- A disposable tip for a 1000 µL pipette, stored in nested layers. Datum: the top face of the deck it hangs in.
- The deck is 1.5 mm thick with 7.4 mm holes on a 9 mm grid. The tip must stand on the deck without falling through.
- The next deck, with the same holes, lies on the tip's mouth, 26.5 mm above datum. An identical tip hangs from it, 28 mm higher, and must not wedge.
- Pipette shaft: enters 10 mm, 6.9 mm across at its end and 7.15 mm at the mouth. It must seal with a push of 12.5 N.
- 1000 µL has to fit below the shaft.
- Length at least 70 mm; the floor is 72.3 mm below datum.
- 768 tips in a pack should stay under about 0.75 kg.
- Autoclaved at 121 °C.
- 230 million a year.

Nesting sets the shape. One pitch down, the outside must fit the bore at the shoulder, so the barrel shrinks by two walls plus clearance: from 7.0 to 5.3 mm over 28 mm, with a 0.7 mm wall. That leaves about 0.15 mm all round. The wall is the thinnest our moulding fills, and at 0.89 g a tip, 768 weigh 0.68 kg.

Above the barrel, an 8.0 mm shoulder stands on the deck. The socket ends in an 8.7 mm collar that carries the next deck. Below the barrel, a cone runs to a 0.8 mm outlet, 84 mm from the mouth. Room below the shaft is about 1,240 µL.

The socket's bore is 7.2 mm at the mouth. A ring 4 mm down narrows it to 6.96 mm, where the shaft is 7.05 mm, so only the ring stretches.

It is injection-moulded polypropylene in many-cavity tools, gated on the collar. The bore tapers all the way for the core; the ring, 0.08 mm high, strips off at about 2% stretch.

The model, in CadQuery:

```python
"""Tip."""

from math import radians, tan
import cadquery as cq

pitch = 28
hole_d = 7.4
deck_t = 1.5
tip_l, outlet_d, point_bevel = 84, 0.8, 0.3
tip_wall = 0.7  # the thinnest PP wall that fills
socket_h, socket_draft = pitch - deck_t, 0.6
mouth_d = 7.2  # socket for a 1000 uL pipette shaft
collar_h, collar_step = 2, 0.05
seal_z, seal_w, seal_h = socket_h - 4, 1, 0.08  # sealing ring in the socket
barrel_d, cone_d = hole_d - 0.4, 5.3


def slope(angle):
    return tan(radians(angle))


collar_z, point_z = socket_h - collar_h, socket_h - tip_l
point_r, collar_r = outlet_d / 2 + tip_wall, mouth_d / 2 + tip_wall + collar_step


def socket(z, out=0):
    return mouth_d / 2 - (socket_h - z) * slope(socket_draft) + out, z


outside = [(point_r - point_bevel, point_z), (point_r, point_z + point_bevel), (cone_d / 2, -pitch), (barrel_d / 2, 0),
           socket(0, tip_wall), socket(collar_z, tip_wall), (collar_r, collar_z), (collar_r, socket_h)]
bore = [socket(socket_h), socket(seal_z + seal_w / 2), socket(seal_z, -seal_h), socket(seal_z - seal_w / 2),
        socket(2 * tip_wall), (barrel_d / 2 - tip_wall, 0), (cone_d / 2 - tip_wall, -pitch), (outlet_d / 2, point_z)]

tip = cq.Workplane("XZ").polyline(outside + bore).close().revolve(360, (0, 0, 0), (0, 1, 0))

result = tip
```
